Close the weight-saving bore in the stainless head of a surgical saw, and guide a sliding pin through the closure. Heights are measured up from the face on which the blade is clamped; nothing may stand below that face. The bore is 21 mm wide up to 2.7 mm, then 20 mm wide and much deeper. The pin's head, 8.97 mm in diameter, reaches from 0.2 to 8 mm with the clamp shut and slides down up to 3.1 mm as it opens. It carries a 1 mm O-ring in a groove from 5.5 to 7 mm, and is bevelled over its lowest 0.5 mm and its highest 0.3 mm. In a hard cut the blade pushes the pin sideways with up to 300 N, about 1.1 mm below the face. Water and steam at 134 °C must stay out of the bore; 400 are needed a year.

The plug must seal twice: in the head by a press fit, and round the pin by the pin's own O-ring. I turn it from stainless 303 and ream the 9 mm bore.

The disc is 21.05 mm wide, 0.05 mm over the bore, and 2.5 mm thick. It stops on the step, 0.2 mm behind the blade's face, so the blade never rides on it.

A disc alone would be too short, since the O-ring travels 3.1 mm. A boss 11.5 mm wide therefore carries the bore up to 8.5 mm. The ring's groove moves between 7 and 2.4 mm and stays inside at both ends. The same length takes the side load. The blade pushes below the plug, so the pin tips: reckoned at the middles of its two lands, 300 × 8.45 / 4.25 = 597 N bears below the groove, and 297 N the other way above it. Over 9 by 4.8 mm and 9 by 0.7 mm that is about 14 and 47 MPa, well under the 200 MPa or so at which 303 yields. A chamfer at the mouth leads the ring in.

The part in build123d (millimetres):

```python
"""Hollow plug. Its boss guides the locating pin. The blade's face lies at z = -20, and z points up into the head."""

from build123d import *

UP = (0, 0, 1)
LEAD_IN = 0.3
SEAT_Z = -20
HOLLOW_PLUG = (21, 0.2, 2.5)
LOCATOR_HEAD = 9
PLUG_BOSS = (11.5, -11.5)


def facing(at, way):
    """A place whose z points the given way."""
    return Plane(at, z_dir=way).location


def half_section(points):
    """A turned section from (diameter, height) pairs."""
    return Face(Wire.make_polygon([(d / 2, 0, z) for d, z in points]))


def turned(points, place=Location(), mode=Mode.ADD):
    """Revolves a section about the z of a place."""
    revolve(place * half_section(points), Axis.Z.located(place), mode=mode)


def hole(places, way, *steps, lead=0, point=False):
    """Stepped holes of (diameter, depth), with a lead-in chamfer and, if blind, the drill's point."""
    points, top = [(0, 0), (steps[0][0] + 2 * lead, 0)][: 2 if lead else 1], lead
    for d, depth in steps:
        points, top = points + [(d, top), (d, depth)], depth
    for at in places:
        turned(points + [(0, top + 0.3 * d * point)], facing(at, way), Mode.SUBTRACT)


d, low, (boss, top) = HOLLOW_PLUG[0] + 0.05, SEAT_Z + HOLLOW_PLUG[1], PLUG_BOSS
high = low + HOLLOW_PLUG[2]
with BuildPart() as plug:
    turned([(0, low), (d, low), (d, high - LEAD_IN), (d - 2 * LEAD_IN, high), (boss, high), (boss, top), (0, top)])
    hole([(0, 0, low)], UP, (LOCATOR_HEAD, top - low), lead=LEAD_IN)

result = plug.part
```
